A robot's forearm hangs between two steel journals at the elbow. Each turns in a thin bracket on the upper arm and needs a bearing there.

- Datum: the bracket's outer face, outward positive.
- Bracket: 1.52 mm steel with a reamed 14 mm hole.
- Journal: 11.97 mm across, from the forearm's aluminium plate at +3.98 inward to -0.86, the last 0.5 mm chamfered.
- The plastic cover round the joint has a 19 mm hole.
- Motion: 0 to 90°, up to 120°/s, many times an hour, with no lubrication in service.
- Load: 30 N sideways at the palm, 205 mm from the axis. With the two bearings 32 mm apart, that is about 190 N on each; the 30 N also pushes along the axis.
- Sideways play should be small.
- Quantity: 1,200 a year.

Acetal runs dry on steel and turns cleanly from bar, so one small part can be radial bearing and thrust face at once.

The bracket is too thin to guide a journal by itself. I therefore let an 18 mm collar reach 3.83 mm outward, through the cover's hole with 0.5 mm to spare all round. Journal and bush then bear on each other over 4.2 mm, and 190 N gives 190/(12 x 4.2) = 3.8 MPa, modest for acetal at this speed.

The collar ends 0.15 mm short of the forearm's plate. That is the play along the axis on each side, and the end face takes the thrust. It rubs on aluminium there, a poorer partner than steel, but 30 N on a ring of 18 by 12.1 mm is only 0.2 MPa.

The seat is 14.08 mm for a light press in the 14 mm hole, with a tapered lead, and ends 0.1 mm short of the bracket's inner face. Pressing closes the bore by up to the same 0.08 mm, so I turn it to 12.1 mm, which leaves the journal free. The up to 0.13 mm between journal and bore also lets the forearm rock, by up to 0.13/32 x 205 = 0.8 mm each way at the palm. With the 0.15 mm along the axis, the palm has about 1 mm of sideways play each way, still small on a forearm of this length.

The part in CadQuery (millimetres):

```python
"""Elbow bush. Its collar reaches through the cover and takes the forearm's side thrust."""

import cadquery as cq

THIN = 1.52
SMALL = (20, 10, 30, 26, 17, 35, 12, 2)
JOURNAL = (12, 7.5)
BUSH_SEAT = 14
ELBOW_BUSH_D = 18
UPPER_W = 35


def turned(points):
    """Revolves a profile of (diameter, z) about z."""
    return (
        cq.Workplane("XZ")
        .polyline([(d / 2, z) for d, z in points])
        .close()
        .revolve(360, (0, 0), (0, 1))
    )


PLATE_X = UPPER_W / 2 + 1
ELBOW_BUSH_X, ELBOW_BUSH_BORE = SMALL[3] / 2 + THIN, JOURNAL[0] + 0.1
ELBOW_BUSH_PROFILE = [
    (BUSH_SEAT - 0.5, 0.1 - THIN),
    (BUSH_SEAT + 0.08, 0.4 - THIN),
    (BUSH_SEAT + 0.08, 0),
    (ELBOW_BUSH_D, 0),
    (ELBOW_BUSH_D, PLATE_X - ELBOW_BUSH_X - 0.15),
]


def bored(profile, bore):
    return turned([(bore, profile[0][1]), *profile, (bore, profile[-1][1])])


result = bored(ELBOW_BUSH_PROFILE, ELBOW_BUSH_BORE)
```
